At the top of a forklift mast the two fixed outer rails must be tied together without getting in the way of the stages that rise between them. One plate on each side leads back from the rail to a cross tie. Datum, with the mast upright: x from the centre line, y rearward from the front axle, z from the ground.

- Spacer block on the rail, to which the plate is welded: outer face at x = 306.4, y = -254 to -137, z = 2,000 to 2,162.
- Cross tie, which ends against the plate's inner face: y = 84.6 to 110, z = 2,070 to 2,150.
- Moving parts pass up to x = 304.
- A roller's stub screw with a 35 mm head, at y = -214.5, z = 2,110, must come out through the plate.
- Roller forces twist the top of each rail by up to 0.5 kN·m about the upright axis.
- 400 a year.

The twist reaches the plate as a sideways push from the tie, so the plate bends across its thickness. That calls for thick plate. I use 25.4 mm S355, plasma-cut and painted, and it serves both sides of the mast when turned over.

The lever from the tie to the rear edge of the spacer is 234 mm, and the push is about 0.5 / 0.29 = 1.7 kN. That makes 0.4 kN·m on a section 150 mm high: 400,000 / (150 x 25.4² / 6) = 25 MPa.

The plate lies wholly outside x = 306.4, clear of the moving stages. Over the spacer it stops 5 to 6 mm short at top and bottom and 11 mm short at the front, which leaves ledges for the weld. Behind the rail its lower edge slopes up, so it is 100 mm high at its end. The hole for the roller's screw is 40 mm, which leaves 2.5 mm all round the head. A plasma-cut wall 1 degree off square takes 0.4 mm of that and welding can shift the plate by 1 mm; a 37 mm hole, with 1 mm all round, would be 0.4 mm short. Corners are rounded to 8 mm.

The part in build123d (millimetres):

```python
"""Head plate, drawn flat: x and y here are the brief's y and z; on the left side z = 0 is the inner face, at the brief's x = 306.4."""

from build123d import *

T25 = 25.4
RAIL_STAGGER = 18
OUTER = 0
RAIL_Y = [-196.5 - k * RAIL_STAGGER for k in range(3)]  # middle of each rail
RAIL_Z = [(105, 2170), (115, 2178), (125, 2195)]
ROLLER_INSET = 60
ROLLER_HEAD = 36  # mouth of the screw's countersink; the head itself is 35
HEAD_PLATE = [(-229, 2006), (-43, 2006), (114, 2060), (114, 2160), (-229, 2156)]
CUT = Mode.SUBTRACT


def outline(points, mode=Mode.ADD):
    return Polygon(*points, align=None, mode=mode)


def holes(d, places):
    with Locations(*places):
        Circle(d / 2, mode=CUT)


def top_roller(stage):
    return RAIL_Y[stage + 1], RAIL_Z[stage][1] - ROLLER_INSET


with BuildPart() as plate:
    with BuildSketch() as shape:
        outline([(HEAD_PLATE[0][0] - 14, HEAD_PLATE[0][1]), *HEAD_PLATE[1:4], (HEAD_PLATE[4][0] - 14, HEAD_PLATE[4][1])])
        fillet(shape.vertices(), 8)
        holes(ROLLER_HEAD + 4, [top_roller(OUTER)])  # room for the cut's taper and the weld's shift
    extrude(amount=T25)

result = plate.part
```
